A bundle of robot cables, 22 mm thick, crosses from the turret to the shoulder axis and needs a protective cover. x runs forward from the turning axis, z up from the base, in mm.

The cover sits on a flat steel plate. The bundle comes through that plate in a window centred on (−95, 355), passes a tie at (29, 392) and loops round a 168 mm opening at (146, 562), where it moves as the arm swings. It stands up to 37 mm off the plate. The plate has M6 threads at (249, 501), (252, 593), (187, 658), (93, 654), (34, 588), (−38, 501) and (−137, 428). Three M8 screws at x −241, z 316, 357 and 398 pass through cover and plate into the turret. The cover must come off from outside for greasing. Indoors, dusty; 400 a year.

The bundle's path makes a curved, deep shell with a thick rim. For 400 a year that suits a sand casting in A356; sheet would need several welded panels.

Inside, 55 mm is clear above the plate, against the 37 mm that the bundle needs, so the loop can move at the shoulder. The roof is 6 mm thick. Toward the rear the roof slopes down, because the bundle only starts there.

The rim is a 10 mm flange, cast with 3 mm of stock and faced flat for the plate. Round the shoulder the sloping side covers the line of four M6 screws. These go down 19 mm wells to the flange, wide enough for head and driver. The other three M6 and the three M8 stand on open flange.

Four tapped M6 pads are on the outer face. Pad and roof are only 8 mm thick together, less than the 11 mm of thread, so in the plain roof these holes would run right through and let dust in on the cables. Each one therefore ends in a boss that is cast 10 mm deep under the roof, with 3.5 mm of metal left beyond the drill's tip. Below the bosses 45 mm is still clear above the plate, 8 mm more than the bundle needs.

CAD program (build123d, mm):

```python
"""Cable cover."""

import math
from collections import namedtuple
from functools import cache
from build123d import *

PEDESTAL_H = 700
HEADING = 118
BASE = Pos(0, 0, PEDESTAL_H)
TURRET = BASE * Rot(0, 0, HEADING)
STOCK = 3  # on the machined faces of castings
LEAD = 0.8  # chamfer at the mouth of a seat
PITCH = {3: 0.5, 4: 0.7, 5: 0.8, 6: 1, 8: 1.25, 10: 1.5, 12: 1.75, 16: 2, 20: 2.5}
TAP_DRILL = {3: 2.5, 4: 3.3, 5: 4.2, 6: 5, 8: 6.8, 10: 8.5, 12: 10.2, 16: 14, 20: 17.5}
CLEARANCE = {3: 3.4, 4: 4.5, 5: 5.5, 6: 6.6, 8: 9, 10: 11, 12: 13.5, 16: 17.5, 20: 22}
COUNTERBORE = {4: 8, 5: 10, 6: 11, 8: 15, 10: 18, 12: 20}
WAY = {"+X": Vector(1, 0, 0), "-X": Vector(-1, 0, 0), "+Y": Vector(0, 1, 0), "-Y": Vector(0, -1, 0), "+Z": Vector(0, 0, 1), "-Z": Vector(0, 0, -1)}
Hole = namedtuple("Hole", "at along d depth tap thread flat fine", defaults=(0, 0, False, 0))
Land = namedtuple("Land", "out level outline width")  # a machined face, `width` in from its outline
Screws = namedtuple("Screws", "frame d length out level points grip sink button through", defaults=(0, False, 0))


def spot(axis, level, u, v):
    return Vector({"X": (level, u, v), "Y": (u, level, v), "Z": (u, v, level)}[axis[-1]])


def sense(out):
    return 1 if out[0] == "+" else -1


def polar(r, angle, u=0, v=0):
    return u + r * math.cos(math.radians(angle)), v + r * math.sin(math.radians(angle))


def ring(r, count, first=0, at=(0, 0)):
    return [polar(r, first + 360 * k / count, *at) for k in range(count)]


def point(frame, *at):
    return [round(c, 4) for c in (frame * Pos(*at)).position]


def way(frame, *along):
    return [round(c, 7) for c in (frame * Pos(*along)).position - frame.position]


def corners(*points):
    """The outline of a polygon (u, v, corner radius), anticlockwise."""
    circles = []
    for a, b, c in zip(points[-1:] + points[:-1], points, points[1:] + points[:1]):
        into, out = complex(b[0] - a[0], b[1] - a[1]), complex(c[0] - b[0], c[1] - b[1])
        into, out = into / abs(into), out / abs(out)
        r = math.copysign(b[2], (out / into).imag)
        centre = complex(*b[:2]) + r * 1j * (into + out) / (1 + (out / into).real)
        circles.append((centre.real, centre.imag, r))
    return circles


def normals(outline):
    """The outward normal of the straight that leaves each circle."""
    result = []
    for a, b in zip(outline, outline[1:] + outline[:1]):
        span = complex(b[0] - a[0], b[1] - a[1])
        lean = (a[2] - b[2]) / abs(span)
        result.append(span / abs(span) * complex(lean, -math.sqrt(1 - lean**2)))
    return result


def inset(outline, by, least=3):
    """The outline moved inward; corners keep a radius of `least`."""
    if len(outline) == 1:
        return [(*outline[0][:2], outline[0][2] - by)]
    sides, circles = normals(outline), []
    for (u, v, r), a, b in zip(outline, sides[-1:] + sides[:-1], sides):
        new = math.copysign(max(math.copysign(1, r) * (r - by), min(least, abs(r))), r)
        shift = (r - by - new) * (a + b) / max(1 + (b / a).real, 1e-6)
        circles.append((u + shift.real, v + shift.imag, new))
    return circles


def arcs(outline):
    """Start, middle and end of each of the outline's arcs, as complex numbers."""
    sides, result = normals(outline), []
    for (u, v, r), a, b in zip(outline, sides[-1:] + sides[:-1], sides):
        sweep = math.copysign(math.atan2((b / a).imag, (b / a).real) * math.copysign(1, r) % math.tau, r)
        middle = a * complex(math.cos(sweep / 2), math.sin(sweep / 2))
        result.append([complex(u, v) + r * n for n in (a, middle, b)])
    return result


def contour(axis, level, outline):
    if len(outline) == 1:
        return Wire.make_circle(outline[0][2], Plane(spot(axis, level, *outline[0][:2]), x_dir=spot(axis, 0, 0.6, -0.8), z_dir=WAY["+" + axis[-1]]))
    turns = [[spot(axis, level, p.real, p.imag) for p in arc] for arc in arcs(outline)]
    edges = [e for a, b in zip(turns, turns[1:] + turns[:1]) for e in (Edge.make_three_point_arc(*a), Edge.make_line(a[2], b[0]))]
    return Wire(edges)


def block(axis, start, end, outline, draft=0, first=0, last=0, to=None, mode=Mode.ADD):
    """Extrudes the outline, with draft or lofted `to` another; first and last round the edges at its ends."""
    bottom = contour(axis, start, outline)
    if draft or to:
        top = to or inset(outline, abs(end - start) * math.tan(math.radians(draft)))
        solid = Solid.make_loft([bottom, contour(axis, end, top)], ruled=True)
    else:
        solid = Solid.extrude(Face(bottom), spot(axis, end - start, 0, 0))
    for level, radius in ((start, first), (end, last)):
        if radius:
            solid = solid.fillet(radius, edges_at(solid, axis, level))
    add(solid, mode=mode)


def edges_at(shape, axis, level):
    return [e for e in shape.edges() if all(abs(e.position_at(t).dot(WAY["+" + axis[-1]]) - level) < 1e-3 for t in (0, 0.4, 1))]


def section(points, axis="Z", at=(0, 0)):
    """Half a round piece's section from (r, level) or (r, level, corner radius)."""
    radial = spot(axis, 0, 0.6, -0.8)
    spots = [spot(axis, p[1], *at) + radial * p[0] for p in points]
    face = Face(Wire.make_polygon(spots))
    for p, where in zip(points, spots):
        if len(p) > 2:
            face = face.fillet_2d(p[2], [face.vertices().sort_by_distance(where)[0]])
    return face


def turned(points, axis="Z", at=(0, 0), mode=Mode.ADD):
    revolve(section(points, axis, at), Axis(spot(axis, 0, *at), WAY["+" + axis[-1]]), mode=mode)


def drill(holes):
    tools = []
    for h in holes:
        mouth = [(h.tap / 2, -0.5), (h.tap / 2, h.thread), (h.d / 2, h.thread)] if h.tap else [(h.d / 2, -0.5)]
        tip = h.depth + (0 if h.flat else 0.3 * h.d)
        face = Face(Wire.make_polygon([(r, 0, z) for r, z in [(0, -0.5), *mouth, (h.d / 2, h.depth), (0, tip)]]))
        tools.append(Solid.revolve(face, 360, Axis.Z).moved(Plane(h.at, z_dir=h.along).location))
    add(tools, mode=Mode.SUBTRACT)


def machine(features):
    """Cuts a casting's lands and seats."""
    for f in features:
        s = sense(f.out)
        if isinstance(f, Land):
            block(f.out, f.level, f.level + s * (STOCK + 0.5), f.outline, mode=Mode.SUBTRACT)
        else:
            r, lead = f.d / 2, LEAD * f.fit
            mouth = [(r, f.mouth - s * lead), (r + lead + 0.2, f.mouth + s * 0.2)] if lead else [(r, f.mouth + s * 0.2)]
            turned([(0, f.floor), (r, f.floor), *mouth, (0, f.mouth + s * 0.2)], f.out, f.at, Mode.SUBTRACT)


def tapped(out, level, points, d, thread):
    return [Hole(spot(out, level, *p), -WAY[out], TAP_DRILL[d], thread + 2 * PITCH[d], d, thread) for p in points]


def plain(out, level, points, d, depth, flat=False):
    return [Hole(spot(out, level, *p), -WAY[out], d, depth, flat=flat) for p in points]


def seen_from(frame, screws, holes):
    move = frame.inverse() * screws.frame
    return [h._replace(at=Vector(point(move, *h.at)), along=Vector(way(move, *h.along))) for h in holes]


def clearances(s, frame=None, skip=0, depth=None):
    """The screws' holes, and counterbores, in the piece that they clamp; skip: what lies between it and their heads."""
    level = s.level - sense(s.out) * skip
    holes = plain(s.out, level + sense(s.out) * s.sink, s.points, CLEARANCE[s.d], (depth or s.grip - skip) + s.sink + 0.2)
    if s.sink:
        holes += plain(s.out, level + sense(s.out) * s.sink, s.points, COUNTERBORE[s.d], s.sink, flat=True)
    return seen_from(frame or s.frame, s, holes)


DECK_Y, BACK_T = 187, 6.35
COVER_Y, COVER_FLANGE, COVER_TOP = DECK_Y + BACK_T, 10, 255
COVER_RIM = [(144, 550, 129), (-178, 594, -160), (-244, 422, 10), (-244, 310, 10), (40, 378, 80)]
COVER_BASE = [(146, 549, 124), (-178, 594, -164), (-216, 416, 12), (-216, 316, 12), (39, 378, 76)]
COVER_FACE = [(180, 576, 58), (-123, 538, -146), (-211, 383, 11), (-211, 326, 11), (18, 378, 62)]
COVER_SCREWS = Screws(TURRET, 6, 16, "+Y", COVER_Y + COVER_FLANGE, [*[polar(116, a, 144, 550) for a in (-25, 22, 68, 116)], (34, 588), (-38, 501), (-137, 428)], COVER_FLANGE, through=BACK_T)
TAIL_SCREWS = Screws(TURRET, 8, 30, "+Y", COVER_Y + COVER_FLANGE, [(-241, z) for z in (316, 357, 398)], COVER_FLANGE + BACK_T)  # through cover and plate into the turret
COVER_PADS = ring(29, 4, 0, (-36, 358))
CABLE_COVER_FEATURES = [Land("-Y", COVER_Y, inset(COVER_RIM, -16), 80)]
CABLE_COVER_HOLES = [
    *clearances(COVER_SCREWS), *clearances(TAIL_SCREWS, depth=COVER_FLANGE),
    *plain("+Y", COVER_TOP, COVER_SCREWS.points[:4], 19, COVER_TOP - COVER_SCREWS.level, flat=True), *tapped("+Y", COVER_TOP + 2, COVER_PADS, 6, 11),
]


def cover_tail(y):
    """Cuts away what lies beyond the slope of the cable cover's tail."""
    block("Z", 280, 450, corners((-300, y - 52, 5), (-80, y, 200), (40, y + 0.5, 5), (40, y + 40, 5), (-300, y + 40, 5)), mode=Mode.SUBTRACT)


@cache
def cable_cover_casting():
    with BuildPart() as cover:
        block("Y", COVER_Y + 4, COVER_TOP, COVER_BASE, to=COVER_FACE, last=8)
        cover_tail(COVER_TOP)
        ledge = corners((-160, 408, 8), (-80, 436, 150), (64, 602, 8), (30, 632, 8), (-160, 470, 8))
        block("Y", COVER_Y + COVER_FLANGE - 1, COVER_TOP + 5, ledge, draft=-10, mode=Mode.SUBTRACT)
        block("Y", COVER_Y - STOCK, COVER_Y + COVER_FLANGE, COVER_RIM, draft=3, last=3)
        for at in COVER_PADS:
            block("Y", COVER_TOP - 4, COVER_TOP + 2, [(*at, 11)], draft=15)
        with BuildPart(mode=Mode.SUBTRACT):
            room = [(150, 556, 92), (-150, 584, -186), (-206, 386, 10), (-206, 322, 10), (36, 378, 66)]
            block("Y", COVER_Y - STOCK - 1, COVER_TOP - 6, room, to=inset(COVER_FACE, 7, 6), last=4)
            cover_tail(COVER_TOP - 6)
            for at in COVER_PADS:  # their holes end in bosses, so that the room stays shut
                block("Y", COVER_TOP, COVER_TOP - 16, [(*at, 11)], draft=3, mode=Mode.SUBTRACT)
    return cover.part


with BuildPart() as cover:
    add(cable_cover_casting())
    machine(CABLE_COVER_FEATURES)
    drill(CABLE_COVER_HOLES)

result = cover.part
```
